Please design the member that carries the rear edge of a catwalk's mesh between two of its arms. The arms are steel tubes 60 mm square, 1,000 mm apart between centres, with level tops on which the mesh also lies. The mesh's rear edge runs 80 mm forward of the arms' root, and the member should lie under it with at least 15 mm of bearing. People pass below the catwalk, so it may not reach lower than the arms. A fitter may put 1,000 N on the middle of it. Everything is welded and painted. Each catwalk has four such bays, or 600 a year. Indoors, oil mist.

The clear gap between the arms is 1,000 − 60 = 940 mm, and that is the length. The ends are square and butt against the arms' sides, where they are welded. The arms' corners are rounded to 12 mm, so the ends touch only the flat 36 mm at mid-height. At the top and bottom walls a gap is left, from 3 mm at the wall's inside to 12 mm at its outside. The weld fills it, and is kept flush on top, where the mesh lies.

The section is a square tube, 60 × 60 × 4 mm. At 60 mm high it matches the arms, so the mesh lies level and nothing hangs below them.

Taken as simply supported, 1,000 N at the middle gives 235 N m. With a section modulus of about 14,500 mm³ that is 16 MPa, and the sag is under 0.2 mm. Strength would allow a thinner wall, but 4 mm is easy to weld to the heavier arms.

S235 hollow section sawn to length needs no other work. There are no holes, because the mesh is welded.

The part in build123d (millimetres):

```python
"""Long stringer. Its length, which lies level between the arms, is drawn along Z about its middle."""

import math
from collections import defaultdict
from dataclasses import dataclass
from build123d import *

Z = Vector(0, 0, 1)
ON_BASE = (Align.CENTER, Align.CENTER, Align.MIN)


def outline(points, radius=0, plane=Plane.XY):
    with BuildSketch(plane) as sketch:
        turn = sum(a[0] * b[1] - b[0] * a[1] for a, b in zip(points, [*points[1:], points[0]]))
        Polygon(*(points if turn > 0 else points[::-1]), align=None)
        if radius:
            fillet(sketch.vertices(), radius)
    return sketch.sketch


def rectangle(x0, x1, y0, y1):
    return [(x0, y0), (x1, y0), (x1, y1), (x0, y1)]


def centred(width, height):
    return rectangle(-width / 2, width / 2, -height / 2, height / 2)


def both_sides(points):
    """An outline that is symmetric about X, from its upper half."""
    return [(x, -y) for x, y in points] + points[::-1]


def inset(points, by):
    """An anticlockwise outline with every side moved inward."""
    corners = [Vector(*p) for p in points]
    normals = [Z.cross((b - a).normalized()) for a, b in zip(corners, corners[1:] + corners[:1])]
    pairs = zip(corners, normals[-1:] + normals, normals)
    return [tuple(c + (m + n) * (by / (1 + m.dot(n))))[:2] for c, m, n in pairs]


def prism(points, z0, z1, radius=0, plane=Plane.XY, mode=Mode.ADD):
    return extrude(outline(points, radius, plane.offset(z0)), z1 - z0, dir=plane.z_dir, mode=mode)


def drill(holes):
    sizes = defaultdict(list)
    for h in holes:
        mouth = Plane(h.at - h.way, z_dir=h.way)
        sizes[h.d, h.depth + 1 + h.through].append(mouth)
        if h.kind == "tap" and not h.through:
            sizes[h.d - h.pitch, h.depth + 1 + 2 * h.pitch].append(mouth)
    for (d, depth), mouths in sizes.items():
        with Locations(*mouths):
            Cylinder(d / 2, depth, align=ON_BASE, mode=Mode.SUBTRACT)


@dataclass(frozen=True)
class Tube:
    """A hollow section to EN 10210."""
    w: float
    h: float
    wall: float
    r: float


POST = Tube(60, 60, 4, 8)
ARM = Tube(60, 60, 8, 12)
LONG_BAY = 1000
LONG_STRINGER = LONG_BAY - ARM.w
section = POST
length = LONG_STRINGER
holes = ()
mitre = 0

reach, slant = length / 2 + section.w, math.tan(math.radians(mitre)) * section.w
with BuildPart() as part:
    prism(centred(section.w, section.h), -reach, reach, section.r)
    prism(inset(centred(section.w, section.h), section.wall), -reach, reach, section.r - section.wall, mode=Mode.SUBTRACT)
    ends = both_sides([(-section.w, length / 2 + slant), (section.w, length / 2 - slant)])
    prism(ends, -section.h, section.h, plane=Plane.XZ, mode=Mode.INTERSECT)
    drill(holes)

result = part.part
```
